This beam spans the top frame of a low transport carrier and supports its deck. Positions count from the beam's middle; its outer side faces away from the frame bay that it closes.

- The frame is 1,200 mm wide; its side beams are 50 mm square mild steel tube.
- At each end a side beam of that section meets it at a right angle, on the inner side. The outside corner must be closed and flush.
- Posts, 50 mm square, stand under the corners at ±575 mm.
- Castors bear from below at ±395 mm.
- Lengthwise beams meet it at ±140 mm, and in some places also at ±440 mm.
- The deck lies on top. Its M5 screws are at ±520 mm, 7 mm toward the outer side.
- Worst load: 3 kN down, at the middle.
- 90 a year, three per vehicle.

The load passes to the castors, so the working span is 790 mm. With 3 kN at the middle, the bending moment is 3,000 × 0.79 / 4 = 593 N·m. A 50 mm square tube with a 2.3 mm wall sees about 93 MPa, well inside what S235 allows.

Both ends are sawn at 45°. The outer side is 1,200 mm long and the inner side 1,100 mm. Mitred to the side beams, the tubes close each other's ends, and no caps are needed.

A thread in the thin wall would hold an M5 screw by fewer than three turns. The top therefore has two 7 mm holes for rivet nuts, countersunk so that the nuts lie flush under the deck. They are drilled after welding, when the frame has finished moving.

The part in build123d (millimetres):

```python
"""Cross rail."""

from build123d import *

RIGHT = (1, 0, 0)
AFT = (0, 1, 0)
FORE = (0, -1, 0)
UP = (0, 0, 1)
DOWN = (0, 0, -1)
SIDES = (-1, 1)
RIVET_NUTS = {4: (6, 7, 8.7, 4.5), 5: (7, 8, 9.8, 5.5), 6: (9, 10, 11.2, 6.5), 8: (11, 12, 12.9, 8)}  # hole, countersunk head, length as set, thread
WIDTH, LENGTH, GROUND_GAP, FRAME_TOP = 1200, 1700, 50, 390
TUBE, WALL, LIGHT_WALL = 50, 3.2, 2.3  # JIS square tube
RAIL_X, MEMBER_Y = (WIDTH - TUBE) / 2, (LENGTH - TUBE) / 2
RAIL_Z, RAIL_TOP = GROUND_GAP + TUBE / 2, GROUND_GAP + TUBE
TOP_Z, UNDER_TOP = FRAME_TOP - TUBE / 2, FRAME_TOP - TUBE
STRINGER_SCREWS = 300
EARTH_FACE, EARTH_TOP = (200, 68), (-238, -839)  # earthing screws on the front member
DECK_SCREW_X, DECK_SCREW_OFFSET = 520, 7
STOP_X = 565
STOP_BOLTS_Y = (755, 803)
ROLLER_MID_Y = 774
ROLLER_SCREW_PITCH, ROLLER_SCREW_Z = 52, 80
TRAY_SCREW_X = 525
MARKER_X = 300
MARKER_HOLES = 50
BOX_AT = (-247, -830, 110)
BOX_FEET = ((30, 17), (460, 17), (760, 17))
BOX_HANGERS = [(x, TOP_Z - BOX_AT[2]) for x in (110, 420, 740)]
SENSOR_BASE_BOLTS = ((-68, 13), (68, 13))
SIDE_SENSOR_Y = 190
SIDE_SENSOR_HOLES = 38
STAND_BOLTS = ((-575, -698), (-460, -835), (-272, -822))
RECTIFIER_SCREW_X = -525
RECTIFIER_HANGERS = ((-160, 358), (80, 358))
RADIO_X = -573
RADIO_SCREWS = ((7, 329), (0, 261))


def seat(point, way=UP):
    """A place whose z points the given way."""
    return Location(Plane(point, x_dir=AFT if abs(way[0]) > 0.9 else RIGHT, z_dir=way))


def opposite(way):
    return tuple(-v for v in way)


def on_z(points, z):
    return [(x, y, z) for x, y in points]


def about(centre, points):
    return [(centre[0] + u, centre[1] + v) for u, v in points]


def span(size, middle=0):
    return middle - size / 2, middle + size / 2


def bosses(d, points, way, length, mode=Mode.ADD):
    with Locations(*[seat(p, way) for p in points]):
        Cylinder(d / 2, length, align=(Align.CENTER, Align.CENTER, Align.MIN), mode=mode)


def holes(d, points, way, depth):
    bosses(d, points, way, depth, Mode.SUBTRACT)


def tube(length, wall, size=(TUBE, TUBE), mitred=False):
    """Hollow section along x, about the origin; mitred ends shorten its +y side."""
    with BuildSketch(Plane.YZ) as section:
        RectangleRounded(*size, 2 * wall)
        RectangleRounded(size[0] - 2 * wall, size[1] - 2 * wall, wall, mode=Mode.SUBTRACT)
    extrude(section.sketch, length / 2, both=True)
    for s in SIDES if mitred else ():
        split(bisect_by=Plane((s * (length - TUBE) / 2, 0, 0), z_dir=(s, 1, 0)), keep=Keep.BOTTOM)


def wall_holes(d, points, way):
    """Holes through the near wall of a frame tube."""
    holes(d, points, way, 2 * WALL)


def rivet_holes(piece):
    """Countersunk, so that the nuts lie flush."""
    for d, points, way in RIVETED[piece]:
        hole, head = RIVET_NUTS[d][:2]
        wall_holes(hole, points, opposite(way))
        with Locations(*[seat(p, opposite(way)) for p in points]):
            Cone(head / 2, hole / 2, (head - hole) / 2, align=(Align.CENTER, Align.CENTER, Align.MIN), mode=Mode.SUBTRACT)


POST_Z = (UNDER_TOP + RAIL_TOP) / 2
BASE_NUTS = [(x, y - TUBE / 2) for x, y in SENSOR_BASE_BOLTS]
DECK_NUTS = (5, [(s * DECK_SCREW_X, -DECK_SCREW_OFFSET, TUBE / 2) for s in SIDES], UP)
STRINGER_NUTS = (5, [(x, 0, TUBE / 2) for x in span(STRINGER_SCREWS)], UP)
RIVETED = {  # the rivet nuts of each tube: thread, places on its face, and the way that face looks; drilled from jigs in the welded frame
    "Side rail": [(8, [(s * y, STOP_X - RAIL_X, TUBE / 2) for s in SIDES for y in STOP_BOLTS_Y], UP),
                  (6, [(s * y, TUBE / 2, ROLLER_SCREW_Z - RAIL_Z) for s in SIDES for y in span(ROLLER_SCREW_PITCH, ROLLER_MID_Y)], AFT),
                  (6, [(STAND_BOLTS[0][1], 0, TUBE / 2)], UP),
                  (4, [(y, 0, TUBE / 2) for y in span(SIDE_SENSOR_HOLES, SIDE_SENSOR_Y)], UP)],
    "Front member": [(6, on_z(BASE_NUTS + about((0, MEMBER_Y), [*about(BOX_AT, BOX_FEET), *STAND_BOLTS[1:]]), TUBE / 2), UP),
                     (5, [(EARTH_FACE[0], -TUBE / 2, EARTH_FACE[1] - RAIL_Z)], FORE), (4, on_z(about((0, MEMBER_Y), [EARTH_TOP]), TUBE / 2), UP)],
    "Rear member": [(6, on_z(BASE_NUTS, TUBE / 2), UP)],
    "Battery member": [(5, [(RECTIFIER_SCREW_X, 0, TUBE / 2)], UP), (8, [(TRAY_SCREW_X, 0, TUBE / 2)], UP), (4, [(x, 0, -TUBE / 2) for x in span(MARKER_HOLES, MARKER_X)], DOWN)],
    "Post": [],
    "Corner post": [(4, [(z - POST_Z, -TUBE / 2, -RAIL_X - RADIO_X - x) for x, z in RADIO_SCREWS], FORE)],
    "Cross rail": [DECK_NUTS],
    "Front cross rail": [DECK_NUTS, (5, [(BOX_AT[0] + x, -TUBE / 2, 0) for x, _ in BOX_HANGERS], FORE)],
    "Stringer": [STRINGER_NUTS],
    "Left stringer": [STRINGER_NUTS, (5, [(y, TUBE / 2, z - TOP_Z) for y, z in RECTIFIER_HANGERS], AFT)]}


def riveted_tube(piece, *sizes, **words):
    with BuildPart() as length:
        tube(*sizes, **words)
        rivet_holes(piece)
    return length.part


result = riveted_tube('Cross rail', WIDTH, LIGHT_WALL, mitred=True)
```
